When a drone's right booms are pushed into their sleeve, the power connector should close by itself. This part holds the fixed half. Datum: the sleeve's axis at the plane where the boom's nose stops.

The sleeve's bore is 45 mm from 0.5 mm behind that plane inward. A 3 mm pin, 8 long, can enter through its wall 3 mm behind the plane, on the side of the boom's locking screw. The connector is 22 mm across with a flat toward that side, and 20 long. Its face stands 28 mm in front of the plane, inside the hollow boom, 5 mm off the axis away from the screw. Leads leave rearward. The boom is 40.6 mm across inside, but bosses come to 10.5 mm from its axis on the screw's side, and to 12.6 mm on either side of that.

The boom carries a 4 mm guide pin that stands out 12 mm, 6 mm toward the screw and 15 outboard. A left boom has its pin on the other side and must not go in. Hand force only; 120 a year.

The part is a plug for the bore with a barrel on it: a disc of 44.8 mm, 5.5 mm thick, and an offset barrel of 25 mm that reaches into the boom. Sintered PA12 gives the offset, the keyed seat and the slots together, and it bonds to the sleeve. It is built lying on its disc.

A hole for the 3 mm pin sets its angle in the sleeve, which the connector's flat and the guide pin both depend on. The connector drops in from the front against a 2 mm shoulder, so the push of plugging in lands on solid material. It is bonded into its seat, which is 0.2 mm wider for that, because drawing the boom off pulls it forward. Behind it lie an 18 mm way and a slot of 10 × 32 mm for the leads.

The guide pin enters a slot, 5.6 mm along the radius and 4.4 across. It therefore sets the boom's angle within 0.2 / 16 rad, or 0.7 degrees, but leaves centring to the sleeve. With only one slot, on the outboard side, a left boom stops at the disc.

The part in CadQuery (millimetres):

```python
"""Right socket holder."""

import math
import cadquery as cq

BOND = 0.2
DOWEL, DOWEL_HOLE = (3, 8), 3.1             # bonded in, to clock what is round
SLEEVE_D = 47.5
SLEEVE_RAW = 45
HOLDER_T = 6
BOOM_PLUG_AT = (-5, 0, 28)
GUIDE_PIN, GUIDE_AT = (4, 20), (6, 15, 8)                       # on the outboard side, so that a boom fits only its own wing
DRIVE_SOCKET = (22, 20)
PLUG_FLAT = 1.5


def peg(at, d, length, tip, lead=0.6):
    """A spigot with a lead-in at its tip."""
    return cq.Workplane("XY", origin=at).circle(d / 2).extrude(length).faces(tip).chamfer(lead)


def keyed(d, length, grow=0.0):
    """A connector's body or its seat, down from the boom plug: round, with a flat on +X."""
    flat = (
        cq.Workplane("XY", origin=BOOM_PLUG_AT)
        .center(d / 2 - PLUG_FLAT + grow, 0)
        .box(d, 2 * d, 3 * length, centered=(False, True, True))
    )
    return cq.Workplane("XY", origin=BOOM_PLUG_AT).circle(d / 2 + grow).extrude(-length).cut(flat)


def lead_way(d, length):
    """A lead-in for a connector, and the way for its leads behind a shoulder."""
    return (
        cq.Workplane("XZ", origin=BOOM_PLUG_AT)
        .polyline([(0, 0), (d / 2 + 0.6, 0), (d / 2 - 2, -2.6), (d / 2 - 2, -length - 20), (0, -length - 20)])
        .close()
        .revolve(360, (0, 0), (0, 1))
    )


def make_left_socket_holder():
    """Bonded and dowelled in the sleeve. Its slot takes the guide pin of a boom of its own side"""
    (d, length), (x, y, _) = DRIVE_SOCKET, GUIDE_AT
    plug_x, plug_y, plug_z = BOOM_PLUG_AT
    relief = cq.Workplane("XY", origin=(plug_x, 0, -HOLDER_T)).box(10, 32, HOLDER_T + 2, centered=(True, True, False))
    dowel = cq.Workplane("YZ", origin=(SLEEVE_D / 2, 0, -HOLDER_T / 2)).circle(DOWEL_HOLE / 2).extrude(-DOWEL[1])
    slot = (
        cq.Workplane("XY", origin=(x, y, 0))
        .slot2D(GUIDE_PIN[0] + 1.6, GUIDE_PIN[0] + 0.4, math.degrees(math.atan2(y, x)))
        .extrude(-HOLDER_T)
    )
    return (
        peg((0, 0, -0.5), SLEEVE_RAW - BOND, -(HOLDER_T - 0.5), "<Z")
        .union(peg((plug_x, plug_y, -1), d + 3, plug_z + 0.5, ">Z"))
        .cut(keyed(d, length, BOND / 2))
        .cut(lead_way(d, length))
        .cut(relief)
        .cut(dowel)
        .cut(slot)
    )


left = make_left_socket_holder()

result = left.mirror("XZ")
```
